Each of the four swivel castors of a low transport robot is sunk into the chassis, and this part carries it there. It stands on a floor plate whose top is 35 mm above the ground, and holds up a welded 10 mm top plate whose underside, where the castor bolts on, is at 105 mm. The castor swivels endlessly about the part's centre line: its twin wheels are 75 mm in diameter and 64 mm wide over both, with 25 mm of trail. The corner of a neighbouring frame wall stands 79.6 mm from that line. The castor is rated for 400 kg. We need 800 a year, for dry halls.

A round tube suits a wheel that sweeps a full circle. The wheels' outer corner runs at √(62.5² + 32²) = 70.2 mm from the swivel line, and the frame wall begins at 79.6 mm, so towards the wall's corner the whole part must fit between those radii.

S355 tube of 159 mm with a 5 mm wall does. Centred on the swivel line, its bore radius of 74.5 mm would leave the wheels 4.3 mm, but its outside, at 79.5 mm, would clear the wall by only 0.1 mm. Such tube is held to ±1% of its diameter, or 0.8 mm on the radius, so a full one would foul the wall by 0.7 mm. The welding jig therefore sets the tube 1 mm off the swivel line, straight away from the wall's corner. Even a full one then clears the wall by 79.6 + 1 - 80.3 = 0.3 mm, and the wheels keep 3.3 mm, or 2.5 mm in the smallest tube. The length is 105 - 35 = 70 mm.

Strength decides nothing here. 3.9 kN on π × 154 × 5 = 2,420 mm² is 1.6 MPa. The wall is thick enough for fillet welds at both ends, so two square saw cuts are all the work.

CAD program (build123d, mm):

```python
"""Castor tower. z = 0 is its foot on the floor plate, 35 mm above the ground.
x = y = 0 is the tube's own axis; the welding jig sets it 1 mm off the castor's swivel line, away from the frame wall's corner."""

from build123d import *

UP = (Align.CENTER, Align.CENTER, Align.MIN)
CUT = Mode.SUBTRACT
CLEARANCE, FLOOR_T = 25, 10
FLOOR = CLEARANCE + FLOOR_T
CASTOR_H = 105
TOWER_D = 159
TOWER_T = 5


def rod(d, z0, z1, at=((0, 0),), mode=Mode.ADD):
    """Round stock, or a hole, along z at each point."""
    with Locations(*[(x, y, z0) for x, y in at]):
        Cylinder(d / 2, z1 - z0, align=UP, mode=mode)


with BuildPart() as tower:
    rod(TOWER_D, 0, CASTOR_H - FLOOR)
    rod(TOWER_D - 2 * TOWER_T, 0, CASTOR_H - FLOOR, mode=CUT)

result = tower.part
```
